Front half of a lathe chuck; depths run back from its face.

- Guides three jaws at 0, 120 and 240°: 19.96 mm wide, side grooves 8.04 mm high centred 8 mm deep, web 11 mm between them, teeth down to 18.8 mm.
- Each jaw grips with 10.3 kN up to 19.5 mm in front of the face; its teeth push back 17.4 mm deep. Open for 53 mm bar, 31.5 mm of groove stays inside.
- Centres a turning spiral ring, 16 to 31.5 mm deep: spiral 3.5 mm wide, outside 100 mm, bore 45 mm, bearing from 19.8 to 28.7 mm deep, side load 9.8 kN. Grease must reach it from the front.
- Meets the rear half 36.5 mm deep: spigot 100.98 mm, 3 high; inside it a step up to 31.5 mm deep round the bore, and a ring up to 29.05 mm deep, 45.5 to 64 mm across; rim 125 mm; six M6 screws on 111 mm, every 60° from 30°; 5 mm dowel at 120° on 113 mm, standing 6 mm proud.
- Shares three radial pinions at 60, 180 and 300° on that joint, journals 25.95 mm.
- Passes 30 mm bar.
- 3,000 a year.

The jaws try to tip out: 10.3 kN × 37 mm = 380 Nm. Two ribs, 8 mm high and 13.5 mm apart, hold each jaw. Peak pressure on them is about 350 MPa, where soft C45 would start to yield, so the ways are induction hardened. Reliefs at the feet of the walls let a grinding wheel run out, and the slots open at the rim for the cutter.

A 45 mm hub in the same piece centres the spiral ring with 0.03 mm play, at about 25 MPa. It leaves a 35 mm bore.

The blank is forged with the ring's recess in it, which saves turning out most of 1 kg. Half of each 26 mm pinion seat lies in the joint face and is ground with the rear half in place. The dowel gets a radial slot, so only the 101 mm register centres. A 6 mm nipple seat in the face leads to a 4 mm grease way, wider than the spiral's crest, so the crest can't close it.

The model, in build123d:

```python
"""Front body."""

from math import cos, radians, sin
from build123d import *

HUB_PLAY = 0.03
FIT = 0.02  # the bodies on each other
END_FLOAT = 0.05  # each side of the scroll
EDGE = 0.5
FILLET = 0.5
BODY_R, BORE_R = 62.5, 17.5
JOINT_Z = -36.5
RIM_EDGE, SEAM_EDGE, BORE_EDGE = 1.2, 0.6, 0.8
HUB_Z = -30.5
HUB_R, RECESS_R = 22.5, 50.25  # the hub that centres the scroll, and the room round it
REGISTER_R = 50.5
REGISTER_L = 4
SLOT_ANGLES, PINION_ANGLES = (0, 120, 240), (60, 180, 300)
SLOT_W, RIB_GAP, TEE_W = 20, 13.5, 21.5
RIB_FRONT_Z, RIB_BACK_Z, SLOT_Z = -4, -12, -19.5
UNDERCUT_W, UNDERCUT_H = 20.8, 0.85  # grinding relief at the foot of the walls
DOT_PLACES, DOT_R = (53.5, 56, 58.5), 0.8  # one, two or three dots pair each jaw with its slot
NIPPLE_D = 6
NIPPLE_R, NIPPLE_ANGLE = 28.5, 300
NIPPLE_HOLE_L, GREASE_D = 7, 4  # the grease way is wider than the spiral's crest
CHANNEL_W, CHANNEL_DEPTH = 5, 0.8  # grease channel along the recess floor and down the hub
SCREW_D = 6
TAP_DRILL_D = 5
TAP_ROOM = 2.5
SCREWS, SCREW_R, SCREW_ANGLE = 6, 55.5, 30  # one each side of each pinion
SCREW_HOLE_L = 12
DOWEL_D = 5
DOWEL_L = 16
DOWEL_IN = 10
DOWEL_R, DOWEL_ANGLE, DOWEL_ROOM = 56.5, NIPPLE_ANGLE - 180, 1  # its holes balance the grease way
CREST_Z = -16
SEAT_D, MOUTH_D = 26, 33
CHAMBER_D, CHAMBER_Z, SEAT_Z = 24, 32.5, 47  # room round the teeth, its floor, and the floor of the seat
DOWN = (Align.CENTER, Align.CENTER, Align.MAX)


def polar(r, angle):
    return Vector(r * cos(radians(angle)), r * sin(radians(angle)))


def seat(angle):
    """A pinion's place: z outward along its axis, x toward the chuck's face."""
    return Plane((0, 0, JOINT_Z), (0, 0, 1), polar(1, angle)).location


def turned(*points):
    """The half section of a round piece, from (radius, z) corners."""
    with BuildSketch(Plane.XZ) as section:
        Polygon(*points, align=None)
    return section.sketch


def seat_bore():
    """A pinion's seat with its countersunk mouth; each body has half of it."""
    mouth_z = BODY_R - (MOUTH_D - SEAT_D) / 2
    with BuildPart() as bore:
        revolve(turned((0, CHAMBER_Z), (CHAMBER_D / 2, CHAMBER_Z), (CHAMBER_D / 2, SEAT_Z), (SEAT_D / 2, SEAT_Z),
                       (SEAT_D / 2, mouth_z), (MOUTH_D / 2 + 1, BODY_R + 1), (0, BODY_R + 1)))
    return bore.part


def slot_dots():
    return [polar(r, angle) for n, angle in enumerate(SLOT_ANGLES, 1) for r in DOT_PLACES[:n]]


def channel_ends():
    """Centres of the grease channel's ends, at the grease way and at the hub."""
    return [polar(r, NIPPLE_ANGLE) for r in (NIPPLE_R, HUB_R - CHANNEL_DEPTH + CHANNEL_W / 2)]


floor_z, hub_r = CREST_Z + END_FLOAT, HUB_R - HUB_PLAY / 2
with BuildPart() as body:
    revolve(turned(
        (BORE_R + BORE_EDGE, 0), (BODY_R - RIM_EDGE, 0), (BODY_R, -RIM_EDGE), (BODY_R, JOINT_Z + SEAM_EDGE),
        (BODY_R - SEAM_EDGE, JOINT_Z), (REGISTER_R + EDGE, JOINT_Z), (REGISTER_R, JOINT_Z + EDGE),
        (REGISTER_R, JOINT_Z + REGISTER_L), (RECESS_R, JOINT_Z + REGISTER_L), (RECESS_R, floor_z), (hub_r, floor_z),
        (hub_r, HUB_Z + EDGE), (hub_r - EDGE, HUB_Z), (BORE_R, HUB_Z), (BORE_R, -BORE_EDGE)))
    fillet(body.edges().filter_by(GeomType.CIRCLE).filter_by_position(Axis.Z, CREST_Z, RIB_BACK_Z), FILLET)
    # Jaw slots, with a guide rib on each wall
    with BuildSketch(*[Plane.YZ.rotated((0, 0, angle)) for angle in SLOT_ANGLES]):
        for width, top, bottom in ((SLOT_W, 0, RIB_FRONT_Z), (RIB_GAP, 0, SLOT_Z), (TEE_W, RIB_BACK_Z, SLOT_Z),
                                   (UNDERCUT_W, RIB_FRONT_Z + UNDERCUT_H, RIB_FRONT_Z)):
            with Locations((0, (top + bottom) / 2)):
                Rectangle(width, top - bottom)
    extrude(amount=BODY_R + 1, mode=Mode.SUBTRACT)
    with Locations((0, 0, SLOT_Z)), Locations(slot_dots()):
        Cone(0, DOT_R, DOT_R, align=DOWN, mode=Mode.SUBTRACT)
    with Locations(*map(seat, PINION_ANGLES)):
        add(seat_bore(), mode=Mode.SUBTRACT)
    with Locations((0, 0, JOINT_Z)), PolarLocations(SCREW_R, SCREWS, SCREW_ANGLE):
        Hole(SCREW_D / 2, SCREW_HOLE_L)
        Hole(TAP_DRILL_D / 2, SCREW_HOLE_L + TAP_ROOM)
    # The dowel stands in a radial slot, so that only the register centres
    with BuildSketch(Plane.XY.offset(JOINT_Z)), Locations(polar(DOWEL_R, DOWEL_ANGLE)):
        SlotCenterToCenter(DOWEL_ROOM, DOWEL_D + FIT, rotation=DOWEL_ANGLE)
    extrude(amount=DOWEL_L - DOWEL_IN + DOWEL_ROOM, mode=Mode.SUBTRACT)
    # Nipple seat, the grease way down to the spiral, and its channel along floor and hub
    with Locations(polar(NIPPLE_R, NIPPLE_ANGLE)):
        Hole(NIPPLE_D / 2, NIPPLE_HOLE_L)
        Hole(GREASE_D / 2)
    with BuildSketch(Plane.XY.offset(HUB_Z)):
        SlotArc(Edge.make_line(*channel_ends()), CHANNEL_W)
    extrude(amount=floor_z + CHANNEL_DEPTH - HUB_Z, mode=Mode.SUBTRACT)

result = body.part
```
